- Joins the shaft of a small outer-rotor motor to its magnet ring: 0.42 N m, up to 4,850 rpm.
- Distances run rearward from the shaft gear's rear shoulder.
- Shaft: 3.98 mm, with a flat at radius 1.7, centred at 2.0.
- Carrier in front: 10.2 mm bore from 1.0 to 2.8, turning at another speed; its rim ends at 5.2.
- Motor bearing: inner ring 5.2 outside, front face at 9.3, in a sleeve of 8 mm bore that starts at 8.45.
- Coils: radius 13.5 to 18.9, start at 7.05.
- Steel ring: 42.5 inside, 44.5 outside, starts at 6.2.
- Magnets: 28, inner face at radius 20.25, 10.5° wide, start at 8.15; they must be evenly spaced.
- Housing bore: 45.4 from 5.3 on; in front of that a step narrows it to 42.
- 2,000 a year; greased gears lie in front.

Between the carrier's rim at 5.2 and the coils at 7.05 there is less than 2 mm for the disc. It is 0.9 mm thick, from 5.7 to 6.6, and keeps about 0.5 mm on each side; its edge runs 0.4 mm behind the housing's step. 7075-T6 gives so thin a web its strength at little inertia. Six 10 mm windows take out another gram and leave 3.8 mm spokes.

The nose is 9.4 mm across: long enough for a 3 mm set screw on the flat, and 0.4 mm clear in the carrier's bore. Retaining compound carries the torque at 420/(2π × 1.99² × 8.95) = 1.9 MPa, and the screw is the backup. The tail narrows to 5.2 mm to meet only the bearing's inner ring.

The piece is turned from bar, then milled. Its rim centres the steel ring with 0.02 mm a side for adhesive. Twenty-eight seats, each 10.7° wide, are milled into the rim's edge; the 0.8 mm teeth between them space the magnets with no jig.

CAD program (FreeCAD, mm):

```python
"""Rotor hub. z runs rearward; the shaft gear's rear shoulder, the brief's datum, is at z = 11.7 (SUN_REAR)."""

import math
import FreeCAD as App
import Part
from FreeCAD import Vector

LEAD_IN = 0.3
M2 = 2
GLUE = 0.02  # room for adhesive, a side; retaining compound takes half
PILOT_EDGE = 0.2
OUTPUT_BEARING = (35, 44, 5, 38, 41.8, None)  # 6707ZZ C3
ROTOR_BEARING = (4, 8, 3, 5.2, None, None)  # MR84ZZ
PLANET_BEARING = (3, 10, 4, 5.2, None, (11.5, 1))  # F623ZZ
BEARING_W = OUTPUT_BEARING[2]
FACE_WIDTH = PLANET_BEARING[2]
INNER_SHOULDER_R = ROTOR_BEARING[3] / 2
PLANET_PLAY = 0.2
FRONT_BEARING_Z = 1.8
GEAR_FRONT = FRONT_BEARING_Z + BEARING_W
GEAR_REAR = GEAR_FRONT + FACE_WIDTH + 2 * PLANET_PLAY
SUN_REAR = GEAR_REAR + 0.5
POLES = 28
LAMINATIONS = 14
SHEET = 0.35
STATOR_R = 20
STACK_Z, STACK = 20.15, LAMINATIONS * SHEET
AIR_GAP, MAGNET_T, MAGNET_LENGTH, MAGNET_ARC, YOKE_T = 0.25, 1, 5.5, 10.5, 1
MAGNET_R = STATOR_R + AIR_GAP
YOKE_IN_R = MAGNET_R + MAGNET_T
YOKE_R, MAGNET_Z = YOKE_IN_R + YOKE_T, STACK_Z + (STACK - MAGNET_LENGTH) / 2
YOKE_Z = 17.9
HUB_SCREW = 3
HUB_SCREW_Z = 13.7
FLAT_R = 1.7
HUB_BORE_R, HUB_NOSE_R, HUB_TAIL_R = ROTOR_BEARING[0] / 2, FLAT_R + HUB_SCREW, 3.2
WEB_FRONT, WEB_REAR, HUB_RIM_R = 17.4, 18.3, MAGNET_R
COMB_END, COMB_ARC = MAGNET_Z + 0.8, MAGNET_ARC + 0.2  # teeth on the hub's rim space the magnets
HUB_WINDOWS, HUB_WINDOW_R, HUB_WINDOW_D = 6, 13.8, 10
MOTOR_BEARING_Z = 21
ROTOR_HUB = [(HUB_BORE_R, SUN_REAR, PILOT_EDGE), (HUB_NOSE_R, SUN_REAR, LEAD_IN), (HUB_NOSE_R, WEB_FRONT), (YOKE_R, WEB_FRONT), (YOKE_R, YOKE_Z),
             (YOKE_IN_R - GLUE, YOKE_Z), (YOKE_IN_R - GLUE, COMB_END, PILOT_EDGE), (HUB_RIM_R, COMB_END), (HUB_RIM_R, WEB_REAR), (HUB_TAIL_R, WEB_REAR),
             (HUB_TAIL_R, COMB_END), (INNER_SHOULDER_R, COMB_END), (INNER_SHOULDER_R, MOTOR_BEARING_Z), (HUB_BORE_R, MOTOR_BEARING_Z)]


def polar(radius, angle):
    return radius * math.cos(math.radians(angle)), radius * math.sin(math.radians(angle))


def contour(corners):
    """The points of a turned outline, with its chamfers cut."""
    points = []
    for k, (r, z, *size) in enumerate(corners):
        if not size:
            points.append((r, z))
            continue
        for other in (corners[k - 1], corners[(k + 1) % len(corners)]):
            share = size[0] / math.dist((r, z), other[:2])
            points.append((r + (other[0] - r) * share, z + (other[1] - z) * share))
    return points


def polygon_face(points):
    return Part.Face(Part.makePolygon(points + points[:1]))


def half_section(corners):
    return polygon_face([Vector(r, 0, z) for r, z in contour(corners)])


def magnet_seat():
    """The gap between two teeth of the hub's rim, on +x."""
    inner, outer, half = HUB_RIM_R - MAGNET_T, YOKE_R, COMB_ARC / 2
    return [polar(inner, -half), polar(outer, -half), polar(outer, half), polar(inner, half)]


hub = half_section(ROTOR_HUB).revolve(Vector(0, 0, 0), Vector(0, 0, 1), 360)

windows = []
for k in range(HUB_WINDOWS):
    x, y = polar(HUB_WINDOW_R, k * 360 / HUB_WINDOWS)
    windows.append(Part.makeCylinder(HUB_WINDOW_D / 2, WEB_REAR - WEB_FRONT + 2, Vector(x, y, WEB_FRONT - 1)))
hub = hub.cut(windows)

screw_hole = Part.makeCylinder(M2 / 2, HUB_NOSE_R - FLAT_R + 1, Vector(FLAT_R - 0.5, 0, HUB_SCREW_Z), Vector(1, 0, 0))
hub = hub.cut(screw_hole)

# a seat for each magnet
seat = polygon_face([Vector(x, y, MAGNET_Z) for x, y in magnet_seat()])
seat = seat.extrude(Vector(0, 0, COMB_END - MAGNET_Z + 1))
hub = hub.cut([seat.rotated(Vector(0, 0, 0), Vector(0, 0, 1), k * 360 / POLES) for k in range(POLES)])

result = hub
Part.show(result)
```
